- Fixes a guide roller under the carriage that carries the tool. This roller sets the carriage's direction, so it has no adjustment.
- Measured up from the roller's lower face: roller to 11 mm, bore 6 mm; a loose ring to 12.5 mm, bore 6.1, outside 9 mm; then the carriage, tapped M6 right through, up to its top face at 23.5 mm.
- A flat tool plate lies on that top face.
- Only the underside can be reached during assembly.
- The roller tilts the axle with up to 1.7 N m at the carriage.
- 600 a year, two in each stage.

With a threaded carriage and access from below only, the axle can be its own screw. It is turned from 42CrMo4 and nickel plated.

A 9 mm head, 2 mm high, bears on the roller's inner ring. The journal is 5.98 mm, a close sliding fit in the 6 mm bore, and runs 0.5 mm past the roller. From there the M6 thread goes up to 23.2 mm, 0.3 mm under the tool plate. About 10 mm of it engages in the carriage, which suits an aluminium thread.

Tightening squeezes roller and ring against the carriage, and that clamping takes the tilt. At 3 N m of torque the clamp force is about 2.5 kN, and the 9 mm ring would open only at about 4 N m, against 1.7 N m.

The head is too thin for a full socket, so the 3 mm hexagon runs 1 mm on into the journal.

The part in FreeCAD (millimetres):

```python
"""Upper fixed axle."""

from math import cos, pi, sin

import FreeCAD as App
import Part
from FreeCAD import Vector

PITCH = {3: 0.5, 4: 0.7, 5: 0.8, 6: 1.0, 8: 1.25}
EDGE = 0.3  # broken edges
LEAD_IN = 0.5
TIP_CHAMFER = 0.7  # on a turned thread, by its pitch
AXLE_SLIP = 0.02  # comes off a shaft that slides in
AXLE_HEAD_H = 2.0
AXLE_SHORT = 0.3

# Rail
rod_z = 37.0

# Carriage
carriage_top = 55.0
roller_w = 11.0
axle_d, axle_head_d, axle_socket = 6, 9.0, 3.0

roller_z = rod_z - roller_w / 2
axle_l = carriage_top - AXLE_SHORT - roller_z


def hex_socket(flats, z, depth):
    r = flats / 2 / cos(pi / 6)
    corners = [Vector(r * cos(i * pi / 3), r * sin(i * pi / 3), z) for i in range(6)]
    socket = Part.Face(Part.makePolygon(corners + corners[:1]))
    return socket.extrude(Vector(0, 0, depth))


# Size, and where it begins above the head.
size, start = axle_d, roller_w + LEAD_IN

head_r = axle_head_d / 2
journal_r = (axle_d - AXLE_SLIP) / 2
tip = TIP_CHAMFER * PITCH[size]
profile = [
    Vector(0, 0, -AXLE_HEAD_H),
    Vector(head_r - EDGE, 0, -AXLE_HEAD_H),
    Vector(head_r, 0, -AXLE_HEAD_H + EDGE),
    Vector(head_r, 0, 0),
    Vector(journal_r, 0, 0),
    Vector(journal_r, 0, start),
    Vector(size / 2, 0, start),
    Vector(size / 2, 0, axle_l - tip),
    Vector(size / 2 - tip, 0, axle_l),
    Vector(0, 0, axle_l),
]
part = Part.Face(Part.makePolygon(profile + profile[:1])).revolve(Vector(0, 0, 0), Vector(0, 0, 1), 360)

part = part.cut(hex_socket(axle_socket, -AXLE_HEAD_H, axle_socket))
part = part.cut(Part.makeCylinder(axle_socket / 2, axle_socket + 1, Vector(0, 0, -AXLE_HEAD_H)))

result = part.removeSplitter()
Part.show(result)
```
